The owner sets a pool cleaner's course by turning this wheel carrier by hand, up to 15° each way in 3° steps, and the setting must hold while it runs. From the pool floor and the steering axis, it carries a 45 mm wheel, 25.8 mm wide with its tread 10.3 mm off the middle, on a 6 mm axle at z 23.3, under a ceiling at z 50 with a 12.25 mm bore through a collar ending at z 56, a stop groove 4.2 mm wide and 1.6 mm deep at 10.5 mm radius on the outward side, and V notches 0.75 mm deep at 26 mm radius on the inward side. The pocket is 52 mm wide and reaches 29 mm inward; one wheel may take the whole 70 N when the cleaner is set down, in sandy water. Make 80,000 a year.

It has to turn, click, stop and snap in, so I want one springy piece and no metal. Acetal bends repeatedly and slides wet, and a mould forms all of it at once.

Two cheeks, 3.4 mm thick at the axle, stand 26.5 mm apart there, nearly 0.4 mm clear of the wheel on each side. Their tops bear on the ceiling, so a hard landing goes straight up and not through the stem. At 70 N the cheek nearer the tread takes about 59 N, and the axle presses on it with 59 / (6 × 3.4) = 2.9 MPa.

The 12 mm stem is split: two stiff shells guide it, and two legs with barbs catch above the collar. A 4 mm peg runs in the groove as the stop.

A tongue 6 mm wide and 2.2 mm thick carries three teeth into the notches. It is moulded 0.3 mm too high. With 18 mm of free length that presses with about 2 N, rising to nearly 8 N as the teeth climb out.

The model, in build123d:

```python
"""End fork."""

import math
from build123d import *

DRAFT = 1.0
RIB_DRAFT = 0.6
SIDES = (1, -1)
ENDS = (0, 180)  # the stem's legs and the windows under their barbs come in pairs, turned about z
RIM_Z = 53
TRAY_WALL = 3
WHEEL_R = 22.5
ROCK = 0.8  # the end wheels stand higher than the side wheels: the jet tips it on to the leading one, which alone steers that run
FORK_IN, FORK_T, FORK_R, FORK_HALF, BRIDGE_Z, BRIDGE_T = 13.2, 3.5, 12, 13, 46.2, 2.2
AXLE_D = 6
STEM_D, STEM_WALL, STEM_COLLAR_Z, STEM_PLAY, BARB, BARB_H = 12, 1.6, 56, 0.25, 0.6, 3
CLICK = 3
STOP_PEG_R = 10.5
PEG_D = 4
DETENT_R, DETENT_ROOT, DETENT_W, DETENT_TEETH, DETENT_PRELOAD = 26, 9, 6, 3, 0.3
NOTCH_W, NOTCH_L, NOTCH_DEPTH = 1.25, 3.4, 0.75
CEILING_Z = RIM_Z - TRAY_WALL
FORK_TOP_Z = CEILING_Z - 0.05


def lean(height, angle):
    return height * math.tan(math.radians(angle))


def polar(r, angle, about=(0, 0)):
    return about[0] + r * math.cos(math.radians(angle)), about[1] + r * math.sin(math.radians(angle))


def outline(points):
    """A polygon; a third number rounds that corner."""
    with BuildSketch() as sketch:
        with BuildLine():
            Polyline(*[p[:2] for p in points], close=True)
        make_face()
        for x, y, r in (p for p in points if len(p) > 2):
            fillet(sketch.vertices().sort_by_distance((x, y, 0))[0], r)
    return sketch.face()


def oblong(w, h, r=0, grow=0, at=(0, 0)):
    with BuildSketch() as sketch:
        with Locations(at):
            RectangleRounded(w + 2 * grow, h + 2 * grow, r + grow) if r else Rectangle(w + 2 * grow, h + 2 * grow)
    return sketch.face()


def prism(face, z0, z1, draft=DRAFT):
    """The outline at z0, narrowing toward z1 by the draft."""
    solid = Solid.extrude(Pos(0, 0, z0) * face, (0, 0, z1 - z0))
    walls = [f for f in solid.faces() if abs(f.normal_at().Z) < 0.01]
    return solid.draft(walls, Plane((0, 0, z0), z_dir=(0, 0, z1 - z0)), draft) if draft else solid


def post(at, d, z0, z1, draft=RIB_DRAFT):
    """A boss or core pin, d across at z0, narrowing toward z1 by the draft."""
    h, base = abs(z1 - z0), Plane((*at, z0), x_dir=(1, 0, 0), z_dir=(0, 0, z1 - z0))
    return Solid.make_cone(d / 2, d / 2 - lean(h, draft), h, base) if draft else Solid.make_cylinder(d / 2, h, base)


def collar(at, d, t, z0, z1, draft=RIB_DRAFT):
    return post(at, d + 2 * t, z0, z1, draft) - post(at, d, z0, z1, -draft)


def across(face, x0, x1, draft=0):
    """An outline (y, z) drawn out along x."""
    return Plane.YZ * prism(face, x0, x1, draft)


def both_ends(*shapes):
    return [Rot(0, 0, a) * s for a in ENDS for s in shapes]


def detent_tooth(click, tip_z, length):
    """A tooth or notch of the steering detent, so many clicks round from straight ahead."""
    section = outline([(0, tip_z), (-NOTCH_W / 2, tip_z - NOTCH_DEPTH), (NOTCH_W / 2, tip_z - NOTCH_DEPTH)])
    ends = prism(oblong(length, 2 * NOTCH_W, at=(DETENT_R, 0)), tip_z - NOTCH_DEPTH, tip_z + 1, 5)
    return Rot(0, 0, 90 + click * CLICK) * (across(section, DETENT_R - length, DETENT_R + length) & ends)


def fork_body(rise):
    """Two cheeks, whose tops bear on the tray, and the bridge between them; axle and bridge lie higher by rise."""
    top, axle = BRIDGE_Z + BRIDGE_T + rise, (0, WHEEL_R + rise)
    with BuildSketch() as side:
        with BuildLine():
            ThreePointArc(polar(FORK_R, -3, axle), polar(FORK_R, -90, axle), polar(FORK_R, 183, axle))
            Polyline(polar(FORK_R, 183, axle), (-FORK_HALF, top), (FORK_HALF, top), polar(FORK_R, -3, axle))
        make_face()
    with BuildPart() as fork:
        for s in SIDES:
            blade = prism(oblong(FORK_T + 0.4, 3 * FORK_HALF, at=(s * (FORK_IN + FORK_T / 2), 0)), top, 0, RIB_DRAFT)
            add(across(side.face(), s * (FORK_IN - 1), s * (FORK_IN + FORK_T + 1)) & blade)
            add(prism(oblong(FORK_T - 1, 2 * FORK_HALF - 1, 0.5, at=(s * (FORK_IN + FORK_T / 2), 0)), top, FORK_TOP_Z, 3))
        add(prism(oblong(2 * FORK_IN + 1, 2 * FORK_HALF - 0.6), top, top - BRIDGE_T))
        with Locations((0, *axle)):
            Cylinder(AXLE_D / 2 + 0.05, 50, rotation=(0, 90, 0), mode=Mode.SUBTRACT)
    return fork.part


def snap_leg(y, catch_z, t, w, barb, rise=0.0):
    """A leg on the bridge with its outer face at y, and a barb that catches at catch_z."""
    root = BRIDGE_Z + BRIDGE_T + rise
    return across(outline([(y - t - 0.35, root), (y, root), (y, catch_z), (y + barb, catch_z), (y + barb, catch_z + 0.4), (y - 0.4, catch_z + BARB_H), (y - t + 0.1, catch_z + BARB_H)]), -w / 2, w / 2) \
        & prism(oblong(w, 4 * y), root, catch_z + BARB_H, RIB_DRAFT)


def barb_window(y, top, w, barb):
    """The window under a barb, through which the mould forms its catch."""
    return across(outline([(y - 0.5, BRIDGE_Z - 1), (y - 0.05, top), (y + barb + 0.3, top), (y + barb + 1, BRIDGE_Z - 1)]), -w, w) & prism(oblong(w + 0.3, 4 * y), top, BRIDGE_Z - 1, -3)


END_LEG = (STEM_D / 2 - 0.3, STEM_COLLAR_Z + 0.05, STEM_WALL, 4, 1.15)

root, (y, catch_z, t, w, barb) = BRIDGE_Z + BRIDGE_T + ROCK, END_LEG
with BuildPart() as fork:
    add(fork_body(ROCK))
    # a split stem: two stiff shells guide it, two legs hold it in
    add(collar((0, 0), STEM_D - 2 * STEM_WALL, STEM_WALL, root, catch_z + 1) - prism(oblong(2 * STEM_D, w + 2.4), root, catch_z + 2, -RIB_DRAFT))
    add(both_ends(Rot(0, 0, 90) * snap_leg(*END_LEG, ROCK) & post((0, 0), STEM_D + STEM_PLAY + 2 * BARB, root, catch_z + BARB_H + 1, 0)))
    add(both_ends(Rot(0, 0, 90) * barb_window(y, catch_z, w, barb)), mode=Mode.SUBTRACT)
    add(post((0, -STOP_PEG_R), PEG_D, root, CEILING_Z + 1.3, 0))
    # a sprung tongue with teeth that click into the tray's notches; it is drawn free, and presses by its preload
    half, end, pad_z = DETENT_W / 2, DETENT_R + NOTCH_L / 2, CEILING_Z + DETENT_PRELOAD
    add(prism(outline([(-half, DETENT_ROOT), (half, DETENT_ROOT), (half, end, 1), (-half, end, 1)]), root - BRIDGE_T, root, 0))
    add([prism(oblong(1.5, 6, at=(s * (half + 0.75), DETENT_ROOT + 2)), root - BRIDGE_T, root, 0) for s in SIDES], mode=Mode.SUBTRACT)
    add(prism(oblong(DETENT_W - 1.2, NOTCH_L - 0.3, at=(0, DETENT_R)), root, pad_z, 3))
    add([detent_tooth(k - DETENT_TEETH // 2, pad_z + NOTCH_DEPTH, NOTCH_L - 0.7) for k in range(DETENT_TEETH)])

result = fork.part
```
